Cables leave the turret of a welding robot through its deck, behind the motor, and hot spatter lands on them there. Design the guard that keeps off spatter flying in from behind.

Datums are the turning axis and the deck's top; distances run rearward, heights upward.

- The turret has a lug with two vertical side flats, 136 mm apart, from 158 to 198 mm behind the axis and down to −64 mm. Each flat has two M5 threads, 182 mm behind the axis, at heights −46 and −18.
- A cable gland reaches 140 mm back and 26 mm high. Above it the leads rise, no further back than 131 mm, and go on up to the motor.
- The guard turns with the turret over a fixed box, whose screw heads reach −78 mm.

It carries nothing but knocks, and comes off for work on the cables. We build 400 robots a year.

The leads must leave upward, so the hood is open in front: a back wall, two sides and a roof. The roof's edge stops 134 mm behind the axis, 3 mm short of the leads, and its top is 50 mm above the deck, 24 mm higher than the gland.

I cut it from 3 mm S235 and bend sides and roof from the back wall. Steel stands spatter, and three bends need no welding and no tool of its own. The roof is 124 mm wide, 6.5 mm narrower than the inside on each side, and the sides end 6 mm below it. The bends therefore never meet in a corner.

The sides slip over the lug's flats, so they are 137 mm apart inside, 1 mm more than the flats. Bending can take 0.5 mm of that and paint 0.2 mm, which leaves 0.3 mm; at 136 mm inside there would be no play for either, and many hoods wouldn't go on. The screws draw each side in by the 0.5 mm. Bending spreads the hole positions, so the M5 screws get 6 mm holes instead of 5.5. The back wall stands 3 mm off the lug. The lower edge is at −60 mm, which leaves 18 mm over the box's screw heads.

The model, in OpenSCAD:

```openscad
// Cable hood. x runs forward from the turning axis and z up from the floor; the deck's top is at z = 286.

$fn = 96;
eps = 0.01;

CLEAR = 5.5;  // for M5
LUG_X = -198;
LUG_Y = 68;
HOOD_T = 3;
HOOD_TOP = 336;
HOOD_FRONT = -134;
HOOD_BOTTOM = 226;

HOOD_HOLES = [[-182, 240], [-182, 268]];  // x, z

HOOD_X = LUG_X - HOOD_T;
HOOD_SIDE = -162;
HOOD_RELIEF = 3;
HOOD_PLAY = 0.5;  // on each side of the lug, for bending error and paint; the screws draw it in

back = HOOD_X - HOOD_T;
side = LUG_Y + HOOD_PLAY + HOOD_T;
narrow = LUG_Y - HOOD_T - HOOD_RELIEF;

// The section of a bent strip: outer corner at the origin, legs a along x and b along y.
module bent(a, b, thick, radius) {
    outer = radius + thick;
    intersection() {
        square([a, b]);
        translate([outer, outer])
            difference() {
                offset(r = outer) square([a, b]);
                offset(r = radius) square([a, b]);
            }
    }
}

// Back and two sides
module wrap() {
    translate([0, 0, HOOD_BOTTOM])
        linear_extrude(HOOD_TOP - 2 * HOOD_T - HOOD_RELIEF - HOOD_BOTTOM)
            for (m = [0, 1])
                mirror([0, m])
                    translate([back, -side])
                        bent(HOOD_SIDE - back, side + eps, HOOD_T, HOOD_T);
}

// Back and top
module roof() {
    rotate([90, 0, 0])
        linear_extrude(2 * narrow, center = true)
            translate([back, HOOD_TOP])
                mirror([0, 1])
                    bent(HOOD_FRONT - back, HOOD_TOP - HOOD_BOTTOM, HOOD_T, HOOD_T);
}

difference() {
    union() {
        wrap();
        roof();
    }
    for (p = HOOD_HOLES)
        translate([p[0], 0, p[1]])
            rotate([90, 0, 0])
                cylinder(r = CLEAR / 2 + 0.25, h = 2 * side + 2, center = true);
}
```
